Three fingers of a prosthetic hand need the same back link between knuckle and fingertip, 450 a year. From the knuckle pin's axis, the 2 mm pin of the fingertip lies 39 mm along the finger and 2 mm toward the palm; the knuckle sits in a slot 11.4 mm wide whose floor, 3.3 mm below the axis, must stop the link after 83 degrees. From 1.9 mm behind the axis, toward the back of the hand, the floor lies 6.7 mm below it, and the step there must stop the link when the finger is straight. The fingertip offers a slot of 4.8 mm, whose end, 3.3 mm beyond its pin's axis, must stop the fingertip when it is straight, with cheeks beside it that swing 80 degrees toward the palm. A 1 mm steel link turns on the knuckle pin in the middle plane, a tension spring 3.2 mm thick runs from it to a point 25 mm up the finger, the neighbouring fingers leave a width of 20 mm, and a carried load presses the link lengthwise with 110 N.

Slots, stops and a spring anchor in one small piece call for printing. At 450 a year a mould with cores for all of them is hard to pay for, so the link is PA12, printed on its side, with pin holes reamed to 2.1 mm to run.

The knuckle tongue is 11 mm wide and the upper one 4.4 mm, which leaves 0.2 mm to each side in their slots. The upper one bears most: 110 / (2 x 4.4) = 12.5 MPa.

A slit of 1.4 mm takes the steel link, and a channel 4 mm wide takes the spring. The spring hooks onto a bar of 1.6 mm that is printed across a slit at the channel's end, so no extra pin is needed.

A flat on the palm side of the knuckle tongue meets the slot's floor at 83 degrees. A heel at its back reaches 6.3 mm below the axis, 0.4 mm short of the deeper floor, and meets the step when the finger is straight; the flat end of the upper tongue stops the fingertip likewise. Beside the upper tongue the shoulders slope away at 30 degrees, and recesses receive the fingertip's cheeks and stop them at 80.

The body is 17 mm wide. Pockets in the palm side save weight and leave rims of about 2 mm.

CAD program (build123d, mm):

```python
"""Phalanx."""

import math
from collections import namedtuple
from build123d import *

RUNNING = 0.1
PIN = 2
Links = namedtuple("Links", "length width knuckle_tongue palm_tongue slot_lift lugs pin")
LARGE = Links(39, 17, 11, 8, 0.5, 8, 16)
KNUCKLE_RANGE = 83
CURL_RANGE = 80
TIP_PIN = (-2, 0)
BACK_TONGUE, BOSS_R, STOP_FACE, HEEL, SLIT = 4.4, 3.15, 3.3, (1.9, -6.3), 1.4
HEEL_R, SHOULDER_TOP, SHOULDER_SLOPE = 1.5, -0.8, 30  # seen from the back: the heel's corners, and the shoulders beside the tongue at the middle joint
PHALANX_RIM = 2.1
PHALANX_FLOOR = 2.2
CHEEK = (-6.6, 2.6, 4.2)
SPRING_BAR = (0.3, 25)
SPRING_BAR_D = 1.6
Spring = namedtuple("Spring", "wire outer coils free ends")
SPRINGS = {
    "grip": Spring(1.1, 5.5, 19, 37, "hooks"), "opening": Spring(1, 6, 47, 57, "hooks"), "finger": Spring(0.45, 3.2, 22, 15.4, "hooks"),
    "pawl": Spring(0.3, 3.6, 6, 10.5, "closed"), "cam": Spring(0.2, 3, 10, 14, "closed"), "button": Spring(0.7, 8.8, 3, 9.5, "closed"),
}


def turned(point, angle, about=(0, 0)):
    c, s, y, z = math.cos(math.radians(angle)), math.sin(math.radians(angle)), point[0] - about[0], point[1] - about[1]
    return (about[0] + y * c - z * s, about[1] + y * s + z * c, *point[2:])


def moved(point, by, sign=1):
    return (point[0] + sign * by[0], point[1] + sign * by[1], *point[2:])


def belt(*rounds):
    """The face inside a belt laid anticlockwise round circles (u, v, r). Without r it is a corner; a negative r is a hollow."""
    rounds = [(*c, 0)[:3] for c in rounds]
    pairs = list(zip(rounds, rounds[1:] + rounds[:1]))
    ways = [math.atan2(b[1] - a[1], b[0] - a[0]) - math.acos((a[2] - b[2]) / math.dist(a[:2], b[:2])) for a, b in pairs]
    on = lambda c, way: (c[0] + c[2] * math.cos(way), c[1] + c[2] * math.sin(way))
    edges = []
    for k, (a, b) in enumerate(pairs):
        if a[2]:
            sweep = (ways[k] - ways[k - 1]) % math.copysign(math.tau, a[2])
            edges.append(Edge.make_three_point_arc(on(a, ways[k - 1]), on(a, ways[k] - sweep / 2), on(a, ways[k])))
        edges.append(Edge.make_line(on(a, ways[k]), on(b, ways[k])))
    return Face(Wire(edges))


def disc(u, v, d):
    return Face(Wire.make_circle(d / 2, Plane((u, v, 0))))


def block(u0, u1, v0, v1):
    return belt((u0, v0), (u1, v0), (u1, v1), (u0, v1))


def both_sides(half):
    """An outline that is symmetric about u = 0, from its right half, bottom to top."""
    return belt(*half, *((-c[0], *c[1:]) for c in reversed(half)))


def side(x, place=Location()):
    """The sketch plane for a side outline (y, z) at x."""
    return Plane(place * Plane.YZ.offset(x).location)


def section(z, x0, x1, y0, y1, mid, front, back):
    """Four quarter curves; a fullness of 0.55 gives an ellipse, 1 nearly a square."""
    x = (x0 + x1) / 2
    quarter = lambda xe, ye, k: [(xe, mid, z), (xe, mid + k * (ye - mid), z), (x + k * (xe - x), ye, z), (x, ye, z)]
    return Wire([Edge.make_bezier(*q) for q in (quarter(x1, y1, back), quarter(x0, y1, back)[::-1], quarter(x0, y0, front), quarter(x1, y0, front)[::-1])])


def even(rows, count):
    """Rows at even steps, on curves that pass through the given ones and never overshoot them."""
    steps = [math.hypot(b[0] - a[0], max(abs(v - u) for u, v in zip(a[1:5], b[1:5]))) for a, b in zip(rows, rows[1:])]
    rates = [[(v - u) / h for u, v in zip(a, b)] for a, b, h in zip(rows, rows[1:], steps)]
    slopes = [rates[0], *([2 * p * q / (p + q) if p * q > 0 else 0 for p, q in zip(a, b)] for a, b in zip(rates, rates[1:])), rates[-1]]
    out = []
    for i in range(count):
        s, k = i * sum(steps) / (count - 1), 0
        while k < len(steps) - 1 and s > steps[k]:
            s, k = s - steps[k], k + 1
        t, h = s / steps[k], steps[k]
        out.append([(1 + 2 * t) * (1 - t) ** 2 * a + t * (1 - t) ** 2 * h * p + t * t * (3 - 2 * t) * b + t * t * (t - 1) * h * q for a, b, p, q in zip(rows[k], rows[k + 1], slopes[k], slopes[k + 1])])
    return out


def skin(rows, count=24):
    return Solid.make_loft([section(*row) for row in even(rows, count)])


Bore = namedtuple("Bore", "at along d depth lead", defaults=[0])


def cross_bore(point, d, x0, x1, place=Location(), lead=0):
    """A hole across the hand through (y, z), cut from x0 to x1."""
    return Bore((place * Pos(x0, *point[:2])).position, place.x_axis.direction * math.copysign(1, x1 - x0), d, abs(x1 - x0), lead)


def drills(bores):
    holes = [Solid.make_cylinder(b.d / 2, b.depth, Plane(b.at, z_dir=b.along)) for b in bores]
    return holes + [Solid.make_cone(b.d / 2 + b.lead, b.d / 2 - 0.2, b.lead + 0.2, Plane(b.at, z_dir=b.along)) for b in bores if b.lead]


def phalanx_bores(links):
    tongue = links.knuckle_tongue / 2
    return [cross_bore((0, 0), PIN + RUNNING, tongue, -tongue), cross_bore(moved(TIP_PIN, (0, links.length)), PIN + RUNNING, BACK_TONGUE / 2, -BACK_TONGUE / 2)]


def shoulder(x):
    """The phalanx's sloping shoulder, as a height over its end."""
    return SHOULDER_TOP - (x - BACK_TONGUE / 2) * math.tan(math.radians(SHOULDER_SLOPE))


links = LARGE

length, half, joint = links.length, links.width / 2, moved(TIP_PIN, (0, links.length))
row = lambda z, share, back: (z, -half * share, half * share, -6, back, 0.5, 0.97, 0.78)
root = (links.knuckle_tongue + 3.6) / links.width
curled = lambda point: moved(turned(point, CURL_RANGE, TIP_PIN), (0, length))
profile = belt(
    (HEEL[0], -8), (7, -8), (7, length + STOP_FACE), (joint[0] + 0.8, length + STOP_FACE), (*joint, BOSS_R), (-2.9, length - 4.5),
    (-2.9, 4.5), turned((-2.4, -STOP_FACE), -KNUCKLE_RANGE), turned((-0.8, -STOP_FACE), -KNUCKLE_RANGE), (0, 0, BOSS_R), (HEEL[0], -2.6))
plan = both_sides([
    (links.knuckle_tongue / 2 - HEEL_R, HEEL[1] + HEEL_R, HEEL_R), (links.knuckle_tongue / 2, 6), (half + 1, 10),
    *((x, length + shoulder(x)) for x in (half + 1, BACK_TONGUE / 2)), (BACK_TONGUE / 2, length + 5)])
cheek_room = belt(curled(CHEEK), (*joint, STOP_FACE + 0.3))
with BuildPart() as piece:
    add(skin([row(-7.5, root, 5.9), row(2, root, 4.6), row(11, 0.97, 4.6), row(18, 1, 4.6), row(length - 11, 1, 4.4), row(length - 5.5, 0.95, 4.1), row(length + 4, 0.5, 3.4)], 20))
    extrude(side(0) * profile, 12, both=True, mode=Mode.INTERSECT)
    extrude(Plane.XZ * plan, 12, both=True, mode=Mode.INTERSECT)
    # Room for the tip's cheeks, which stop in it when they are curled, and for the knuckle link and the spring
    for sign in (1, -1):
        extrude(side(sign * BACK_TONGUE / 2) * cheek_room, sign * 10, mode=Mode.SUBTRACT)
    extrude(side(0) * belt((0, 0, 2.8), (2, 9), (-8, 9), (-8, -5), (0, -5)), SLIT / 2, both=True, mode=Mode.SUBTRACT)
    extrude(side(0) * block(-8, 2.5, 6, SPRING_BAR[1] - 0.6), SPRINGS["finger"].outer / 2 + 0.4, both=True, mode=Mode.SUBTRACT)
    extrude(side(0) * block(-8, 2.5, 6, SPRING_BAR[1] + 2.2), SLIT / 2, both=True, mode=Mode.SUBTRACT)
    extrude(side(0) * disc(*SPRING_BAR, SPRING_BAR_D), 2.5, both=True)
    for low, high in ((11, SPRING_BAR[1] - 2.4), (SPRING_BAR[1] + 3.4, length - 8.6)):
        if high > low:
            extrude(Plane.XZ.offset(-PHALANX_FLOOR) * block(PHALANX_RIM - half, half - PHALANX_RIM, low, high), 8, mode=Mode.SUBTRACT)
    add(drills(phalanx_bores(links)), mode=Mode.SUBTRACT)

result = piece.part
```
